Top frame of a rover's electronics box. A removable lid closes against it, and sockets stand on it. Datum: the middle of the box, y toward the sockets.

- Covers a 400 × 400 box with 36 mm bevels
- Lies on bars along all four sides, with M3 threads 6.5 from the edge, at 0, ±75 and ±145
- Lid outline 370 × 322 with 17 mm corner bevels, centred at y −24; its foam gasket is 8 wide, just inside that outline, and presses with about 400 N in all
- Under the opening's edge nearest the sockets, two lid hooks, 26 wide, pull up at x ±150 with 100 N each
- Two M5 latch posts at x ±120, y −193.5
- Eight M16 sockets at y 174, x ±16, ±48, ±108, ±140
- Opening as large as the gasket allows, for access
- Outdoors in sand; four needed a year

This is a flat plate with one large opening, so laser-cut 5052 sheet does it without any bend. I take 2 mm, because the sheet spans freely from the bars to the opening while gasket and hooks load its edge.

The opening is 352 × 304 mm. That leaves a 9 mm ledge inside the lid's outline, 1 mm more than the gasket needs. Its corners are bevelled like the lid's, and rounded to 6 mm. On the socket side a strip 72 mm wide remains, and there the 16.3 mm holes stay 38 mm from the opening, clear of the gasket.

The 20 screw holes are 3.8 mm for M3, since the bars sit on folded walls and won't lie exactly to drawing. The latch posts get 5.5 mm holes: they screw into the bar below and clamp the deck on the way.

CAD program (build123d, mm):

```python
"""Deck. Its origin lies 50 from the middle of the box, away from the sockets, so y here is 50 more than in the brief; z = 0 is the underside."""

import math
from functools import cache
from build123d import *

BOX = 400
BEVEL = 36
WALL = 1.5
BEND_R = 1.5
Y_OUT = -150
Z_RIM = 393
HALF = BOX / 2
Y_MID = Y_OUT + BOX / 2
BAR_W = 10
BAR_TOP_SCREWS = (-145, -75, 0, 75, 145)
BAR_INSET = WALL + BAR_W / 2
DECK_T = 2
DECK_LEDGE = 9
LID = (370, 322)
LID_Y = 26
LID_BEVEL = 17
KNOB_X = 120
KNOB_Y = Y_OUT + BAR_INSET
SOCKET_Y, BLUE_X, YELLOW_X, BLACK_X, SOCKET_D = 224, (-48, -16, 16, 48), (-108, 108), (-140, 140), 16
SHEET_PLAY = 0.4  # where folded pieces meet, one of the two holes is so much wider
CLEAR = {2.5: 2.9, 3: 3.4, 4: 4.5, 5: 5.5, 6: 6.6, 8: 9}
X, Y, Z = Vector(1, 0, 0), Vector(0, 1, 0), Vector(0, 0, 1)
DOWNWARD = (Align.CENTER, Align.CENTER, Align.MAX)


def at(point, way=Z, x=None):
    """A place whose z points that way."""
    return Location(Plane(point, x_dir=x or (Y if abs(Vector(way).X) > 0.9 else X), z_dir=way))


def on(points, z, way=Z):
    return [at((x, y, z), way) for x, y in points]


def holes(places, d, depth):
    with Locations(*places):
        Cylinder(d / 2, depth, align=DOWNWARD, mode=Mode.SUBTRACT)


def octagon(size, bevel, centre=(0, 0), inset=0, r=0):
    with BuildSketch() as s:
        with Locations(centre):
            Rectangle(size[0] - 2 * inset, size[1] - 2 * inset)
        chamfer(s.vertices(), bevel - inset * (2 - math.sqrt(2)))
        if r:
            fillet(s.vertices(), r)
    return s.sketch


def bars():
    """The places of the four bars under the deck, the last on the sockets' side."""
    return [Pos(0, Y_MID, Z_RIM) * Rot(0, 0, angle) * Pos(0, WALL - HALF, 0) for angle in (-90, 0, 90, 180)]


def deck_screws():
    return [bar * Pos(x, BAR_W / 2, DECK_T) for bar in bars() for x in BAR_TOP_SCREWS]


def lid_outline(inset=0, r=0):
    return octagon(LID, LID_BEVEL, (0, LID_Y), inset, r)


@cache
def make_deck():
    with BuildPart() as p:
        with BuildSketch():
            add(octagon((BOX, BOX), BEVEL, (0, Y_MID), r=BEND_R + WALL))
            add(lid_outline(DECK_LEDGE, 6), mode=Mode.SUBTRACT)
        extrude(amount=DECK_T)
        holes([Pos(0, 0, -Z_RIM) * place for place in deck_screws()], CLEAR[3] + SHEET_PLAY, DECK_T)
        holes(on([(e * KNOB_X, KNOB_Y) for e in (1, -1)], DECK_T), CLEAR[5], DECK_T)
        holes(on([(x, SOCKET_Y) for x in BLUE_X + YELLOW_X + BLACK_X], DECK_T), SOCKET_D + 0.3, DECK_T)
    return p.part


result = make_deck()
```
